A gripper finger, 9.92 mm thick with a 4.0 mm hole, swings on this fixed shaft under up to 116 N. The shaft drops from above into a blind hole of 3.975 mm in a hard-anodised aluminium housing; counted from the shaft's seat near the bottom of that hole, the finger's slot runs from 8 to 18 mm, the housing's top face is at 27 mm, and an M3 set screw comes in square from the side at 3.7 mm. The seat is a shallow drill cone with a 2.5 mm knock-out hole in it. It must come out again for service, the air is damp, and 12,000 are needed a year.

The shaft is a bearing surface in damp air, so it is 420 stainless, turned, hardened and ground to 3.97 mm. That slips into the housing and leaves 0.03 mm for the finger.

The load is small. 116 N × 10 mm / 8 on this diameter bends it to about 24 MPa, and the pressure in the finger is about 3 MPa.

At 26 mm long it stays 1 mm below the top face. The lower end has a 0.9 mm lead at 20°, which finds the finger's hole and then the lower cheek.

A groove 2.5 mm wide, with a 3.4 mm floor, is centred at 3.7 mm. The set screw's point stands in it, so the shaft is held lengthwise and any mark from the screw stays below the ground surface. The shaft can then be pushed out through its holes.

The model, in build123d:

```python
"""Finger shaft. z = 0 is the lower end, which stands on the floor of its hole."""

import math
from build123d import *

HOLE_CHAMFER = 0.3  # chamfer on the shaft's upper end
SET_SCREW_Z = -9.3
SHAFT_D, SHAFT_L, SHAFT_LEAD, SHAFT_LEAD_ANGLE = 3.97, 26, 0.9, 20
SHAFT_GROOVE = (3.4, 2.5)  # floor diameter and width; the set screw's point stands in it


def slope(angle):
    return math.tan(math.radians(angle))


SHAFT_END_D = SHAFT_D - 2 * SHAFT_LEAD * slope(SHAFT_LEAD_ANGLE)
SHAFT_GROOVE_AT = SHAFT_L / 2 + SET_SCREW_Z - SHAFT_GROOVE[1] / 2


def turned(points):
    """A closed half section (r, z), to be revolved about z."""
    with BuildSketch(Plane.XZ) as section:
        Polygon(*points, align=None)
    return section.sketch


r, floor, edge = SHAFT_D / 2, SHAFT_GROOVE[0] / 2, HOLE_CHAMFER
low, high, flank = SHAFT_GROOVE_AT, SHAFT_GROOVE_AT + SHAFT_GROOVE[1], r - floor
with BuildPart() as shaft:
    revolve(turned([(0, 0), (SHAFT_END_D / 2, 0), (r, SHAFT_LEAD), (r, low - flank), (floor, low), (floor, high), (r, high + flank),
                    (r, SHAFT_L - edge), (r - edge, SHAFT_L), (0, SHAFT_L)]), Axis.Z)

result = shaft.part
```
